Half of a 40 mm fan frame: it ducts the air and carries one motor. Datum: fan axis, and the joint with the other half at z 0.

- Envelope 40 x 40 x 28 mm, apart from what locks into the other half; clearance for M3 screws on a 32 mm square.
- The other half has recesses in its two x sides, at y ±12.5: 4.2 mm wide, 0.8 mm deep, with a ledge 6.5 mm behind the joint. The halves must lock there without tools and without rattle.
- Motor: bearing tube 5.96 mm in diameter, to z 4.5; driver board 19 mm in diameter from z 4.5, with a block for the leads under it, 3.8 mm wide, 6.8 to 8.8 mm from the axis and down to z 0.1; rotor 19 mm in diameter from z 6.3, at 15,800 rpm.
- Impeller: tip radius 18.5 mm, blades from z 6.3 to 23.5, nose to z 26.5. Keep the tip gap between 0.3 and 0.7 mm.
- Eight 0.9 mm leads, four from each half's motor, leave at the top +x corner, outside the airstream. A tape 10.5 mm wide, centred on z 21.6, holds them in; it runs round that corner from x 7 on the top to y 12.5 on the side, and needs a full corner under it.
- Air to 50 °C; UL 94 V-0. 100,000 a year.

Stiffness at 15,800 rpm, flame rating and quantity point to injection-moulded PBT with 30% glass, V-0.

The bore is 18.85 mm in radius at the joint and widens by 0.6 degrees so that the core withdraws. Along the blades this leaves 0.42 to 0.60 mm. Side slides core out the corners, which would otherwise be thick and sink.

Three struts, 3 mm deep, carry the motor's base. Ribs 4 mm high run on from them toward the bearing seat and stiffen the motor against rocking. The seat is 6 mm in bore, a sliding fit for bonding. One strut is 6 mm wide and grooved for the leads, which then run along a channel in the corner.

Four hooks, 0.8 mm thick, reach into the other half. Their sloping barbs catch 0.04 mm short of the ledge, so they pull the joint shut. Snapping in bends them 0.4 mm: a strain of 1.5 × 0.8 × 0.4 / 6.46² = 1.2%, tolerable once where the root is rounded. A sharp root can double the strain there to 2.3%, more than the 2% or so that this PBT bears. So each hook's inner face ends in a 0.4 mm radius, half the hook's thickness, which holds the peak to about 1.3 times the plain strain, or 1.5%. The radius is sunk into the joint face, as a groove 0.8 mm wide and 0.4 mm deep behind the hook: standing out from that face, it would strike the edge of the other half's recess and hold the joint open.

CAD program (CadQuery, mm):

```python
"""Inlet housing."""

import math
import cadquery as cq

FAN, FAN_HOLES, HALF, FAN_R = 40, 32, 28, 4
BORE_R, DUCT_R, DRAFT = 18.85, 21.2, 0.6
POCKET, NOTCH = (3.5, 13), (16.5, 26)  # cored corners, from and to
BOSS_R, BOSS_L = 3.5, 7
FAN_HOLE, CORE_HOLE = 3.5, 4  # through the bosses and through the corners
CHANNEL_R, CHANNEL = 20.1, (8, 9.2, 13)  # for the leads: floor; inner edge from the joint to z 17.5 and beyond that, outer edge
HOOK_AT, HOOK_W, HOOK_T, HOOK_L = 12.5, 4, 0.8, 6.5
ROOT_R = 0.4  # at the hooks' inner roots, sunk into the joint face to clear the other half
BARB, BARB_L, BARB_SLOPE, BARB_PULL = 0.4, 1.4, 0.15, 0.04  # the barbs' sloping faces draw the joint shut
HUB_R, BASE_T, STRUT_H, STRUT_W, LEAD_STRUT_W, LEAD_ANGLE = 11, 1.6, 3, 2, 6, 57
RIB_FROM, RIB_H = 3.4, 4  # ribs tie the struts to the bearing seat, and keep the motor's rocking above its top speed
GROOVE_W, GROOVE_H = 4, 1.2
TUBE_D = 6
SEAT_R = 4.6
SEAT_H = 4.5
SEAT_LEAD = 0.3
TAPE_SIDE = 12.5


def box_between(x0, x1, y0, y1, z0, z1):
    return (
        cq.Workplane("XY")
        .box(abs(x1 - x0), abs(y1 - y0), abs(z1 - z0), centered=False)
        .translate((min(x0, x1), min(y0, y1), min(z0, z1)))
    )


def spun(body, angle):
    """The body, turned about z."""
    return body.rotate((0, 0, 0), (0, 0, 1), angle)


def turned(*outline):
    """A body of revolution about z through (radius, height) corners."""
    return cq.Workplane("XZ").polyline(outline).close().revolve(360, (0, 0, 0), (0, 1, 0))


def duct(radius):
    return cq.Workplane("XY").circle(radius).extrude(HALF)


def cone(radius, z0, z1, draft=DRAFT):
    """A drafted cylinder that has this radius at z0 and widens toward z1."""
    return turned((0, z0), (radius, z0), (radius + abs(z1 - z0) * math.tan(math.radians(draft)), z1), (0, z1))


def coring(x0, x1, z0, z1, floor=DUCT_R):
    """What a side slide takes out of the housing's top, down to the duct."""
    return (
        cq.Workplane("XZ", origin=(0, FAN / 2, 0))
        .center((x0 + x1) / 2, (z0 + z1) / 2)
        .rect(abs(x1 - x0), z1 - z0)
        .extrude(FAN / 4, taper=DRAFT)
        .cut(duct(floor))
    )


def lead_line(side):
    """The angle at which the strut that carries the motor's leads runs out."""
    return 90 - side * (90 - LEAD_ANGLE)


def housing(side, hooked):
    """One half of a fan's frame. The leads leave at the top corner on that side of x; hooked: it takes the other half's hooks."""
    hole, out = FAN_HOLES / 2, FAN / 2 + 1
    taped = {} if hooked else {0: (-out, 0), 270: (-TAPE_SIDE, out)}  # the corner under the lead tape stays full
    half = cq.Workplane("XY").rect(FAN, FAN).extrude(HALF).edges("|Z").fillet(FAN_R)
    for turn in (0, 90, 180, 270):
        pocket = coring(-hole, hole, HOOK_L if hooked and turn % 180 else POCKET[0], POCKET[1])
        notch = coring(*taped.get(turn, (-out, out)), *NOTCH)
        half = half.cut(spun(pocket, turn)).cut(spun(notch, turn))

    bosses = (
        cq.Workplane("XY", origin=(0, 0, HALF))
        .rarray(FAN_HOLES, FAN_HOLES, 2, 2)
        .circle(BOSS_R)
        .extrude(-BOSS_L)
    )
    half = half.union(bosses)
    core = cone(CORE_HOLE / 2, NOTCH[0] + 1, 0)
    for x in (-hole, hole):
        for y in (-hole, hole):
            half = half.cut(core.translate((x, y, 0)))
    fan_holes = cq.Workplane("XY").rarray(FAN_HOLES, FAN_HOLES, 2, 2).circle(FAN_HOLE / 2).extrude(HALF)
    half = half.cut(fan_holes)

    half = half.cut(box_between(side * (CHANNEL[2] - 1), side * (hole - 0.3), hole + 0.9, FAN, 0, NOTCH[0] + 1))
    for edge, end in zip(CHANNEL, (NOTCH[0] + 1, HALF + 1)):
        half = half.cut(coring(side * edge, side * CHANNEL[2], -1, end, CHANNEL_R))
    half = half.cut(cone(BORE_R, 0, HALF))

    # motor base on three struts
    half = half.union(
        turned((TUBE_D / 2, 0), (HUB_R, 0), (HUB_R, STRUT_H), (HUB_R - BASE_T, STRUT_H), (HUB_R - BASE_T, BASE_T),
               (SEAT_R, BASE_T), (SEAT_R, SEAT_H), (TUBE_D / 2 + SEAT_LEAD, SEAT_H), (TUBE_D / 2, SEAT_H - SEAT_LEAD))
    )
    for turn, width in ((0, LEAD_STRUT_W), (120, STRUT_W), (240, STRUT_W)):
        strut = box_between(HUB_R - 1, BORE_R + 0.3, -width / 2, width / 2, 0, STRUT_H)
        rib = box_between(RIB_FROM, HUB_R - 0.6, -width / 2, width / 2, 0, RIB_H)
        half = half.union(spun(strut, lead_line(side) + turn)).union(spun(rib, lead_line(side) + turn))

    groove = box_between(SEAT_R + 2, CHANNEL_R + 0.1, -GROOVE_W / 2, GROOVE_W / 2, 0, GROOVE_H)
    half = half.cut(spun(groove, lead_line(side)))
    for start, floor in ((SEAT_R + 2, 0), (SEAT_R + 0.2, BASE_T)):  # the leads' window, and the coring of the wide rib
        window = box_between(start, HUB_R - 2, -GROOVE_W / 2, GROOVE_W / 2, floor, RIB_H)
        half = half.cut(spun(window, lead_line(side)))
    return half


catch, tip = BARB_PULL - HOOK_L, -HOOK_L - BARB_L
hook = (
    cq.Workplane("XZ")
    .polyline([(0, 0), (-HOOK_T, 0), (-HOOK_T, catch), (-HOOK_T - BARB, catch - BARB_SLOPE), (-HOOK_T, tip), (0, tip)])
    .close()
    .extrude(HOOK_W / 2, both=True)
)

# the groove behind a hook, which rounds its root
root = (
    cq.Workplane("XZ")
    .moveTo(-HOOK_T, 0)
    .threePointArc((-HOOK_T - ROOT_R, ROOT_R), (-HOOK_T - 2 * ROOT_R, 0))
    .close()
    .extrude(HOOK_W / 2, both=True)
)

inlet = housing(1, hooked=False)
for turn in (0, 180):
    for s in (-1, 1):
        place = (FAN / 2, s * HOOK_AT, 0)
        inlet = inlet.cut(spun(root.translate(place), turn)).union(spun(hook.translate(place), turn))

result = inlet
```
